- Front moulding of a bank of five C13 outlets in a 1U power strip, 208 V. Datum: centre of the bank on the panel's front face.
- Server plugs to IEC 60320: boss 23 x 15.8, 18 deep; pins 2 x 4, lines 14 apart, earth 4 to the side.
- Panel: opening 122.2 x 33.3, 1.3 to 1.5 thick with paint. The bank goes in from the front, without tools.
- Three conductor packs, 105 x 8 and 2 thick, on edge at (-2, 7), (2, 0) and (-2, -7), front edges 17.6 deep. Rivet heads stand 1.2 out of them at 24 pitch, 3.5 behind the front edge. Spring contacts reach 14.2 forward, with a 2.9 mouth.
- A 2 mm rear plate with eight catches, 4.8 wide, ends 27.8 deep.
- Plugs push with 80 N and pull with 50 N.
- Poles 2 apart through air, 2.5 over surfaces; must not feed a flame.
- 40,000 a year.

Five outlets in one moulding share their walls and need one panel opening. Flame-retardant nylon with 30% glass is stiff enough for thin walls and still lets snap tongues bend.

The recesses are 22 x 30 mm at the floor, which leaves a 2 mm web at the 24 mm pitch. Inside each boss, dividers part the three contacts and run 5.5 mm on behind the floor, past the rivet heads, which end at 5.25 mm. Cross ribs leave 2.1 mm for each 2 mm pack. Posts beside each slot reach about 1 mm into the contact's mouth and centre it.

Pushing loads the flange, which overlaps the opening. Against pulling there are ten tongues, each 3 mm wide, whose barbs stand 0.85 mm out. The barbs' ends slope, so they take up nearly all the play behind any panel from 1.3 to 1.5 mm.

The mould parts behind the flange, with two slides for the tongues and the rear plate's windows. Draft is 0.5 degrees on the main walls.

The part in FreeCAD (millimetres):

```python
"""Outlet body."""

import math

import FreeCAD as App
import Part
from FreeCAD import Vector

OUTLETS, OUTLET_PITCH = 5, 24
OUTLET_XS = [(k - (OUTLETS - 1) / 2) * OUTLET_PITCH for k in range(OUTLETS)]
BOSS_W, BOSS_H, BOSS_DEPTH, BOSS_CHAMFER, BOSS_R = 15.8, 23, 18, 5, 2.5
PIN_PITCH = 7
PINS = [(-2, PIN_PITCH), (2, 0), (-2, -PIN_PITCH)]  # line 1, earth, line 2
SLOT_W, SLOT_H, SLOT_LEAD = 4.8, 2.4, 0.2
RECESS_W, RECESS_H, RECESS_CHAMFER, RECESS_R = 22, 30, 7, 4  # at its floor, for the shroud of an IEC 60320 sheet E plug
FLANGE_L, FLANGE_H, FLANGE_T, FLANGE_R, FLANGE_EDGE = 124, 36, 2, 2, 0.6
DRAFT, WALL, PLAY = 0.5, 1.6, 0.15
WALL_R, ROOT_R, NOTCH_R = 0.8, 0.6, 0.4  # inside corners: wall to wall, wall to floor, and in the web between two recesses
BODY_L, BODY_H, BODY_DEPTH, BODY_R = 121.4, 32.8, 29.8, WALL_R + WALL  # behind the face
FLOOR = BOSS_DEPTH - FLANGE_T + WALL
POCKET_H, DIVIDER, BARRIER_H = 20, 1.1, 5.5  # a boss's three pockets, whose dividers run on between the rails
POST_W, POST_T, POST_L = 2.2, 1.4, 4.5  # beside each slot, reaching into the contact's mouth
SNAP_X, SNAP_W, SNAP_L, SLIT, BARB = 8.6, 3, 12.5, 1.2, 0.85  # snap tongues
SNAP_XS = [x + SNAP_X for x in OUTLET_XS]
CATCH_XS = SNAP_XS[:-1]  # next to the end wall the body is too stiff for a catch
GRIP, TAKE_UP = 1.25, 0.4  # a barb's sloped catch wedges behind a sheet of 1.3 to 1.5 with its coat
TAB_T = 0.8
RAIL_W = 8
RAIL_PLAY = 0.2
CONTACT_T = 0.6
PACK = TAB_T + 2 * CONTACT_T  # a rail between its two contact strips
GUIDE_T, GUIDE_PLAY, LEAD_IN = 1.2, 0.05, 0.8  # the ribs that hold a rail upright
BACK_AT = FLOOR + RAIL_W + RAIL_PLAY
BACK_T = 2


def outline_wire(outline, z, inset=0):
    """A wire at z through counterclockwise corners (x, y, radius), moved in by the inset."""
    up = Vector(0, 0, 1)
    corners = [Vector(x, y, z) for x, y, _ in outline]
    bends = []
    for k, corner in enumerate(corners):
        before = up.cross(corner - corners[k - 1]).normalize()
        after = up.cross(corners[(k + 1) % len(corners)] - corner).normalize()
        inward = before + after
        reach = max(outline[k][2], inset)
        centre = corner + inward * (reach / (1 + before.dot(after)))
        radius = reach - inset
        if radius > 0:
            middle = centre - inward * (radius / inward.Length)
            bends.append([centre - before * radius, middle, centre - after * radius])
        else:
            bends.append([centre])
    edges = []
    for k, bend in enumerate(bends):
        edges.append(Part.LineSegment(bends[k - 1][-1], bend[0]).toShape())
        if len(bend) == 3:
            edges.append(Part.Arc(*bend).toShape())
    return Part.Wire(edges)


def drafted(outline, start, end, angle=DRAFT):
    """The outline extruded from z = start to end, narrowing by the angle."""
    inset = abs(end - start) * math.tan(math.radians(angle))
    return Part.makeLoft([outline_wire(outline, start), outline_wire(outline, end, inset)], True, True)


def spread(depth):
    """How far a drafted wall leans out over a depth."""
    return depth * math.tan(math.radians(DRAFT))


def rounded(length, height, radius=0):
    """A rectangle with rounded corners."""
    x, y = length / 2, height / 2
    return [(-x, -y, radius), (x, -y, radius), (x, y, radius), (-x, y, radius)]


def keyed_outline(width, height, key, radius=0, grow=0):
    """The C13 outline: two corners chamfered on the earth side, two rounded; grown all round."""
    x, y = width / 2 + grow, height / 2 + grow
    key += (2 - math.sqrt(2)) * grow
    if radius:
        radius += grow
    return [(x - key, -y, 0), (x, key - y, 0), (x, y - key, 0), (x - key, y, 0), (-x, y, radius), (-x, -y, radius)]


def edges_at(shape, z):
    """The edges of a shape that lie at a height."""
    return [e for e in shape.Edges if abs(e.CenterOfMass.z - z) < PLAY]


def both_sides(shape):
    """The shape and its mirror image across the XZ plane."""
    return [shape, shape.mirror(Vector(0, 0, 0), Vector(0, 1, 0))]


def funnel(width, height, length, lead):
    """Slots up through a wall at the pins, with a chamfered mouth on top."""
    mouth = drafted(rounded(width + 2 * lead, height + 2 * lead), length, length - lead, 45)
    slot = Part.makeBox(width, height, length - lead, Vector(-width / 2, -height / 2, 0)).fuse(mouth)
    return [slot.translated(Vector(x, y, 0)) for x, y in PINS]


def barb():
    """A ramp on the body's upper wall, whose sloped end wedges behind the face."""
    side, tip = BODY_H / 2, -GRIP - TAKE_UP
    points = [(side - BARB, -GRIP), (side - BARB, -SNAP_L), (side + BARB, tip - BARB), (side + BARB, tip), (side, -GRIP)]
    profile = Part.makePolygon([Vector(-SNAP_W / 2, y, z) for y, z in points + points[:1]])
    return Part.Face(profile).extrude(Vector(SNAP_W, 0, 0))


def rail_guides():
    """Cross ribs between the rails, chamfered to lead them in."""
    guide = drafted(rounded(GUIDE_T, PIN_PITCH - PACK - 2 * GUIDE_PLAY), -FLOOR, -FLOOR - RAIL_W)
    ends = [e for e in edges_at(guide, -FLOOR - RAIL_W) if e.BoundBox.XLength > e.BoundBox.YLength]
    guide = guide.makeChamfer(LEAD_IN, ends)
    return [
        guide.translated(Vector((i - (OUTLETS - 2) / 2) * OUTLET_PITCH, (j - len(PINS) / 2) * PIN_PITCH, 0))
        for i in range(OUTLETS - 1)
        for j in range(len(PINS) + 1)
    ]


def wall_cutter():
    """Frees the snap tongues in the body's upper wall, and opens the windows for the back's catches."""
    y, width = BODY_H / 2 - WALL - 2 * PLAY, SNAP_W + 2 * SLIT
    openings = []
    for x in SNAP_XS:
        opening = Part.makeBox(width, 2 * WALL, GRIP + SNAP_L, Vector(x - width / 2, y, -GRIP - SNAP_L))
        tongue = Part.makeBox(SNAP_W, 2 * WALL, SNAP_L, Vector(x - SNAP_W / 2, y, -GRIP - SNAP_L))
        openings.append(opening.cut(tongue))
    for x in CATCH_XS:
        openings.append(Part.makeBox(width, 2 * WALL, BACK_T + PLAY, Vector(x - width / 2, y, -BACK_AT - BACK_T)))
    return openings


edge, left, right = BODY_H / 2 - WALL, SNAP_X - SNAP_W / 2 - SLIT, BODY_L / 2 - WALL - OUTLET_XS[-1]

# the recess around each boss, widening towards the face
recess = drafted(
    keyed_outline(RECESS_W, RECESS_H, RECESS_CHAMFER, RECESS_R, spread(BOSS_DEPTH)),
    FLANGE_T,
    FLANGE_T - BOSS_DEPTH,
).cut(drafted(keyed_outline(BOSS_W, BOSS_H, BOSS_CHAMFER, BOSS_R), FLANGE_T - BOSS_DEPTH, FLANGE_T))
recess = recess.makeFillet(ROOT_R, edges_at(recess, FLANGE_T - BOSS_DEPTH))

# between the poles, from the floor back past the rivets; inside a boss, the pockets leave the dividers standing
barrier = drafted(rounded(BODY_L - WALL, DIVIDER), -FLOOR, -FLOOR - BARRIER_H)
barriers = [barrier.translated(Vector(0, y, 0)) for y in (-PIN_PITCH / 2, PIN_PITCH / 2)]

# the cores start below the floor, to go on through its fillets
grow = spread(WALL)

# for the three contacts in each boss
pocket_x, pocket_y, pocket_r = BOSS_W / 2 - WALL + grow, (PIN_PITCH + DIVIDER) / 2 - grow, WALL_R + grow
keyed = keyed_outline(BOSS_W - 2 * WALL, POCKET_H, BOSS_CHAMFER - 1, grow=grow)
line_outline = (
    [(pocket_x, pocket_y, pocket_r)]
    + [(x, y, pocket_r) for x, y, _ in keyed[2:5]]
    + [(-pocket_x, pocket_y, pocket_r)]
)
earth_outline = rounded(2 * pocket_x, PIN_PITCH - DIVIDER + 2 * grow, pocket_r)
line_pocket = drafted(line_outline, -FLOOR - WALL, 0)
line_pocket = line_pocket.makeFillet(ROOT_R, edges_at(line_pocket, 0))
earth_pocket = drafted(earth_outline, -FLOOR - WALL, 0)
earth_pocket = earth_pocket.makeFillet(ROOT_R, edges_at(earth_pocket, 0))
pockets = both_sides(line_pocket) + [earth_pocket]

# cored out behind the snap tongues
point = (1 + math.sqrt(2)) * grow
corner_outline = [
    (left - point, edge + grow, 0),
    (right + grow, edge - right + left - point, NOTCH_R + grow),
    (right + grow, edge + grow, WALL_R + grow),
]
corners = both_sides(drafted(corner_outline, -FLOOR - WALL, 0))

# they keep each contact's mouth behind its slot
post = drafted(rounded(POST_W, POST_T), 0, -POST_L)
posts = [post.translated(Vector(x + side * (SLOT_W + POST_W) / 2, y, 0)) for x, y in PINS for side in (-1, 1)]
slots = funnel(SLOT_W, SLOT_H, FLANGE_T, SLOT_LEAD)

body = drafted(rounded(FLANGE_L, FLANGE_H, FLANGE_R), 0, FLANGE_T, 2 * DRAFT)
body = body.makeFillet(FLANGE_EDGE, edges_at(body, FLANGE_T))
body = body.fuse(drafted(rounded(BODY_L, BODY_H, BODY_R), 0, -BODY_DEPTH))

room = spread(BODY_DEPTH - FLOOR)
rail_room = rounded(BODY_L - 2 * WALL + 2 * room, 2 * edge + 2 * room, WALL_R + room)
body = body.cut(drafted(rail_room, -BODY_DEPTH, -FLOOR)).fuse(barriers).removeSplitter()
body = body.makeFillet(ROOT_R, edges_at(body, -FLOOR))
body = body.fuse(rail_guides())

for x in OUTLET_XS:
    offset = Vector(x, 0, 0)
    body = body.cut([core.translated(offset) for core in [recess] + pockets + corners])
    body = body.fuse([p.translated(offset) for p in posts]).cut([s.translated(offset) for s in slots])

barbs = both_sides(barb())
body = body.fuse([b.translated(Vector(x, 0, 0)) for x in SNAP_XS for b in barbs])
body = body.cut([part for opening in wall_cutter() for part in both_sides(opening)])

result = body.removeSplitter()
Part.show(result)
```
